Wire must not touch iron in the slots of our 200 V motor. Design the insulation for one side of one coil; a motor takes 24, so 480,000 a year.

Take the tooth's centreline as datum. Its flank is 2.15 mm away and parallel to it, straight from 14.5 to 23.4 mm from the motor's axis. Slot corners have a radius of 0.4 mm. Each slot is shared by two coils, which may belong to different phases, and its middle lies 15° from the centreline.

The stack is 56 mm long. Wire turns across the tooth 2.5 mm beyond each end. It is wound after the insulation is in, from the side facing the slot's middle. Keep at least 2.5 mm of surface path from wire to iron. Insulation class B, 130 °C; epoxy is cast round everything later. Every tenth of thickness costs copper.

The liner wraps the coil side on all four sides, yet must stand open for winding. It is one piece of oriented polyester film, cut on a steel-rule die and folded hot. Film of 0.2 mm takes little room from the copper and suits class B.

It lies along the 8.9 mm flank and across both ends of the half slot. Two flaps, about 6.5 and 2.6 mm long, fold shut after winding and meet with a 0.1 mm gap. They lie 0.03 mm short of the slot's middle, so the neighbouring liner fits beside them and the two films part the phases.

The outer bends have the slot's own 0.4 mm radius. The liner is 60.6 mm long and stands 2.3 mm out at each end, below the crossing wire. With the film's thickness, that gives the 2.5 mm path.

CAD program (build123d, mm):

```python
"""Slot liner. Film round one side of the coil on the tooth along +x. Its two flaps are folded shut after winding, and part the phases."""

from math import cos, radians, tan
from build123d import *

SLOTS = 12
LAMINATION_T, LAMINATIONS = 0.5, 112
STACK_L = LAMINATION_T * LAMINATIONS
TOOTH_W, TOOTH_ROOT, SLOT_BACK = 4.3, 14.5, 23.4  # root and back are measured along the tooth
LINER_T, LINER_PROUD, LINER_FLAP, LINER_BUTT, LINER_PLAY = 0.2, 2.3, 2.6, 0.1, 0.03  # every way from wire to iron is 2.5 long or more
SLOT_R = 2 * LINER_T


def slope(angle):
    return tan(radians(angle))


HALF_PITCH = 180 / SLOTS


def slot_middle(along, clear):
    """How far across a tooth lies the line that keeps so clear of the slot's middle."""
    return along * slope(HALF_PITCH) - clear / cos(radians(HALF_PITCH))


def liner_line():
    """The outside of the film, from the end of its long flap round to the end of its short one."""
    inner, outer = (Vector(along, slot_middle(along, LINER_PLAY)) for along in (TOOTH_ROOT, SLOT_BACK))
    inward = (inner - outer).normalized()
    return [outer + inward * (LINER_FLAP + LINER_BUTT), inner, Vector(TOOTH_ROOT, TOOTH_W / 2), Vector(SLOT_BACK, TOOTH_W / 2), outer, outer + inward * LINER_FLAP]


with BuildPart() as liner:
    with BuildSketch():
        with BuildLine():
            FilletPolyline(*liner_line(), radius=SLOT_R)
            offset(amount=LINER_T, side=Side.RIGHT)
        make_face()
    extrude(amount=STACK_L / 2 + LINER_PROUD, both=True)

result = liner.part
```
